The main beam of a crane-hung vacuum lifter hangs from a vertical 35 mm kingpin welded through its middle, has a 10 mm index plate welded flat on its top round that pin, and carries a cross arm near each end, on collars 100 mm square outside, 90.4 mm inside and 60 mm long, centred 440 mm from the middle, each matched to its end of the beam and held by an M10 bolt from above in a nut welded inside the beam; at the rated load each collar brings 2.3 kN, and the beam takes twice that without set. For an upright panel the beam is tilted 90° about its length; the load then pulls across it, about 0.2 m off its axis, and twists it. It also houses a hose manifold 36 mm long, 70 mm wide and 40 mm high at each end, on M5 screws from below at 478 mm from the middle and 11.5 mm to either side. From the centre of its front face it takes three 11 mm round nuts for a handle at (±50, -28) and (0, 29), and two hose tees with G3/8 threads at (-50, -4) and (-80, 16), which must be reached by hand from behind; 150 a year.

A closed section takes bending and twist, and here it must also hide the hoses. S355 square tube of 90 × 90 × 5 mm leaves 80 mm inside for the 70 mm manifold, and fits in a 100 mm collar. It is sawn to 996 mm, so that each manifold ends 2 mm inside the tube.

Level, 2.3 kN × 440 mm makes 1.01 kN·m. With the kingpin's holes counted as lost, that is about 37 MPa, or 75 MPa at twice the load. Upright, the same force bends the beam across; with the rear wall's hand hole and the front wall's holes opposite it lost, that is about 39 MPa, or 79 MPa at twice the load, and the twist comes on top.

The kingpin's hole has a 44 mm countersink on top, so its weld goes through the wall and can be dressed flush. The manifold screws are countersunk below.

The rear wall has a 110 × 56 mm hand hole opposite the tees. Its corners have a 15 mm radius, since twist concentrates there; that place needs a proof test with the panel upright, at twice the load. Two more holes in the top and three pairs in each side are spare.

The part in build123d (millimetres):

```python
"""Beam, about its own middle, its front toward -Y. ARM_Z, ARM_TOP, COLLAR_TOP, BEAM_TOP, BEAM_Z and the z of INLETS are heights above the lifter's underside."""

from build123d import *

ARM = 50
ARM_X = 440
ARM_Z = 108
ARM_TOP = ARM_Z + ARM / 2
COLLAR = 100
COLLAR_BORE = 90.4
COLLAR_TOP = ARM_TOP + COLLAR
BEAM, BEAM_WALL, BEAM_L = 90, 5, 996
BEAM_TOP = COLLAR_TOP - (COLLAR - COLLAR_BORE) / 2
BEAM_Z = BEAM_TOP - BEAM / 2
BEAM_CROSS_HOLES = ((328, 0, 11), (484, 0, 9), (278, -17, 9))  # x, z from the beam's middle, diameter; spare
BEAM_TOP_HOLE_X = 192
MANIFOLD_X = 478
MANIFOLD_SCREW_Y = 11.5
INLETS = ((-50, 179), (-80, 199))
INLET_D = 17.5
HAND_HOLE_AT, HAND_HOLE_L, HAND_HOLE_H, HAND_HOLE_R = (-65, 3), 110, 56, 15  # x, z from the beam's middle, in the rear wall
HANDLE_BOLTS = ((-50, -28), (50, -28), (0, 29))  # x, z from the beam's middle
SLEEVE_NUT_D = 11
KINGPIN_BORE = 35
KINGPIN_GROOVE = 44
UP = (Align.CENTER, Align.CENTER, Align.MIN)
CUT = Mode.SUBTRACT


def hollow_section(plane, width, height, wall):
    """A cold-formed hollow section to EN 10219."""
    with BuildSketch(plane) as section:
        RectangleRounded(width, height, 2 * wall)
        RectangleRounded(width - 2 * wall, height - 2 * wall, wall, mode=CUT)
    return section.sketch


with BuildPart() as beam:
    extrude(hollow_section(Plane.YZ, BEAM, BEAM, BEAM_WALL), BEAM_L / 2, both=True)
    with Locations((0, 0, BEAM / 2)):  # the kingpin is welded at its head, and in this groove through the whole wall, dressed flush under the index plate
        CounterSinkHole(KINGPIN_BORE / 2, KINGPIN_GROOVE / 2, BEAM, 90)
    for x in (ARM_X, BEAM_TOP_HOLE_X):
        with GridLocations(2 * x, 0, 2, 1):
            Cylinder(11 / 2, BEAM, align=UP, mode=CUT)
    for x, z, d in BEAM_CROSS_HOLES:
        with Locations(Plane.XZ), Locations((-x, z), (x, z)):
            Hole(d / 2)
    with BuildSketch(Plane.XZ):
        with Locations(*HANDLE_BOLTS):
            Circle((SLEEVE_NUT_D + 0.2) / 2)
        with Locations(*[(x, z - BEAM_Z) for x, z in INLETS]):
            Circle(INLET_D / 2)
    extrude(amount=BEAM, mode=CUT)
    with BuildSketch(Plane.XZ), Locations(HAND_HOLE_AT):  # the hose tees are put on the manifolds' hoses here, and are held and checked through it
        RectangleRounded(HAND_HOLE_L, HAND_HOLE_H, HAND_HOLE_R)
    extrude(amount=-BEAM, mode=CUT)
    with Locations(Pos(0, 0, -BEAM / 2) * Rot(180, 0, 0)), GridLocations(2 * MANIFOLD_X, 2 * MANIFOLD_SCREW_Y, 2, 2):
        CounterSinkHole(5.5 / 2, 11.2 / 2, 2 * BEAM_WALL, 90)

result = beam.part
```
